On a robot's turret a cable bundle comes up out of the roof on the turning axis, is tied there, bends over and goes down again. This part covers the bend.

The turning axis is the datum, x to the right as seen from the front, y to the rear.

- Cover a roof opening from x −66 to 14 and y −13 to 17.
- Clear the cables, which rise to 68 mm above the roof, and a tie bracket 28 mm high from x 9 to 37 and y −12 to 12.
- Sit on a milled pad from x −88 to 58 and y −19 to about 28.
- Use M4 threads at x −78 and 50, y −9 and 15, with 10 mm screws.
- Have no inner edge that chafes a moving bundle.
- Welding shop: sparks, IP40. 300 a year.

Sparks and live cables call for a flame-retardant, insulating material, so I choose PC-ABS V0. A box 76 mm deep with smooth inner corners would be several bends and welds in sheet. Moulded, it is one piece from a plain two-plate mould that parts at the rim, with no slides.

The body is 116 × 44 mm at the rim, with 2.5 mm walls. Inside it is 73.5 mm high, which leaves 5.5 mm over the cables. All sides have 1.2° of draft so that it leaves the mould. The top edge is rounded by 6 mm outside and 3.5 inside, at an even wall.

The flange is 3 mm thick and 141 × 45 mm. It reaches beyond the body mainly at the two ends, where the four screws are, because the pad is long in x and narrow in y.

The model, in FreeCAD:

```python
"""Cable hood."""

import math
import FreeCAD as App
import Part
from FreeCAD import Vector

Z = Vector(0, 0, 1)
draft_angle = 1.2
clearances = {4: 4.5}


def corners(wide, high, x=0, y=0):
    return [(x + i * wide / 2, y + j * high / 2) for i, j in ((-1, -1), (1, -1), (1, 1), (-1, 1))]


def rect(x0, x1, y0, y1, r):
    """An outline is a chain of circles (x, y, r), anticlockwise, joined by tangents."""
    return [(x0 + r, y0 + r, r), (x1 - r, y0 + r, r), (x1 - r, y1 - r, r), (x0 + r, y1 - r, r)]


def grown(outline, by):
    return [(x, y, r + by) for x, y, r in outline]


def sketch(outline, z=0):
    arcs = []
    for k, (x, y, r) in enumerate(outline):
        start = (k + 2) % 4 * math.pi / 2
        arcs.append(Part.ArcOfCircle(Part.Circle(Vector(x, y, z), Z, r), start, start + math.pi / 2))
    edges = []
    for before, arc in zip(arcs[-1:] + arcs, arcs):
        edges.append(Part.LineSegment(before.EndPoint, arc.StartPoint).toShape())
        edges.append(arc.toShape())
    return Part.Wire(edges)


def drafted(outline, high, edge=0):
    """An outline drawn out from the parting (z = 0) with draft, and rounded at its end."""
    inset = high * math.tan(math.radians(draft_angle))
    part = Part.makeLoft([sketch(outline), sketch(grown(outline, -inset), high)], True, True)
    if edge:
        part = part.makeFillet(edge, [e for e in part.Edges if e.BoundBox.ZMin > high - 0.01])
    return part


hood_outline, hood_flange, hood_high, hood_wall, hood_edge = rect(-72, 44, -17, 27, 8), rect(-85, 56, -17.5, 27.5, 4), 76, 2.5, 6
hood_bolts = corners(128, 24, -14, 3)
size, grip = 4, 3


def hood_outside():
    part = drafted(hood_outline, hood_high, edge=hood_edge)
    part = part.fuse(drafted(hood_flange, grip)).removeSplitter()
    holes = [Part.makeCylinder(clearances[size] / 2, grip + 2, Vector(x, y, -1)) for x, y in hood_bolts]
    return part.cut(holes)


def hood_room():
    return drafted(grown(hood_outline, -hood_wall), hood_high - hood_wall, edge=hood_edge - hood_wall)


result = hood_outside().cut(hood_room())
Part.show(result)
```
